When a 200 A contact opens, the arc's foot burns on the silver of the fixed tip. A conductor is needed that backs the tip and draws the foot away, to the outer end of a stack of arc-splitting plates.

Datum: the tip's middle, on the face of the copper bar beneath; x outward along the contact arm, z toward the arm; mm.
- The bar's face is flat from x −7 to 7 at least, and 26.4 wide.
- The silver tip, 12 × 12 × 2, is brazed on top.
- When closed, the arm ends at x 7, with its edge 4 above the face that carries the tip.
- The plates end at x 24. The chute's side walls are 20.6 apart, and its outer wall is at x 27.
- Faults reach 10 kA.
- Four in each switch: 12,000 a year.

The arc's foot needs an unbroken metal path from the silver outward, so foot and horn are one strip of copper, 1.5 mm thick. At 12,000 a year it is stamped: pierced, notched, bent and parted from strip, then silver plated.

The flat foot is brazed to the bar. It begins at x −7 and backs the whole tip. The tip needs a flat seat up to x 6; the bend comes at x 10.5, beyond the arm's end at 7.

From there the horn runs 15 mm at 25° and ends at x 24.1, level with the plates' outer ends and nearly 3 mm short of the chute's wall.

A width of 16 mm carries the 12 mm tip and stays 2.3 mm inside the line of each side wall. The horn's end corners are cut back by 4 mm.

The model, in build123d:

```python
"""Arc runner. Backs a fixed tip; its horn leads the arc's root off the silver, out to the end of the plate stack."""

from math import cos, radians, sin
from build123d import *

CONTACT_R = 66
TIP_L = 12
RUNNER_W, RUNNER_T, RUNNER_KNEE, RUNNER_HORN, RUNNER_RISE, RUNNER_POINT = 16, 1.5, 10.5, 15, 25, 4  # the knee lies so far beyond the tip's middle
BAR_NOSE = CONTACT_R - TIP_L / 2 - 1


def polar(radius, angle, aside=0):
    """The point at radius along a ray, and aside to its left."""
    c, s = cos(radians(angle)), sin(radians(angle))
    return radius * c - aside * s, radius * s + aside * c


def outline(points, radius=0):
    """A polygon that faces +z, with rounded corners."""
    turn = sum(a[0] * b[1] - a[1] * b[0] for a, b in zip(points, [*points[1:], points[0]]))
    with BuildSketch() as sketch:
        Polygon(*(points if turn > 0 else points[::-1]), align=None)
        if radius:
            fillet(sketch.vertices(), radius)
    return sketch.sketch


def corners(sketch, points):
    return [sketch.vertices().sort_by_distance((*point, 0))[0] for point in points]


def folded(points, thickness, radius):
    """Section of a bent strip: one face runs through the points, and the metal lies to their left."""
    path = [Vector(p) for p in points]
    ways = [(b - a).normalized() for a, b in zip(path, path[1:])]
    lefts = [Vector(-way.Y, way.X) for way in ways]
    mitres = [lefts[0], *((a + b) / (1 + a.dot(b)) for a, b in zip(lefts, lefts[1:])), lefts[-1]]
    other = [tuple(p + m * thickness)[:2] for p, m in zip(path, mitres)]
    with BuildSketch() as sketch:
        add(outline([*points, *other[::-1]]))
        for k in range(1, len(points) - 1):
            inner, outer = (points[k], other[k]) if ways[k - 1].cross(ways[k]).Z < 0 else (other[k], points[k])
            fillet(corners(sketch, [inner]), radius)
            fillet(corners(sketch, [outer]), radius + thickness)
    return sketch.sketch


run, rise = polar(RUNNER_HORN, RUNNER_RISE)
with BuildPart() as runner:
    extrude(Plane.XZ * folded([(BAR_NOSE - CONTACT_R, 0), (RUNNER_KNEE, 0), (RUNNER_KNEE + run, rise)], RUNNER_T, RUNNER_T), RUNNER_W / 2, both=True)
    chamfer(runner.faces().sort_by(Axis.X)[-1].edges().sort_by(SortBy.LENGTH)[:2], RUNNER_POINT)

result = runner.part
```
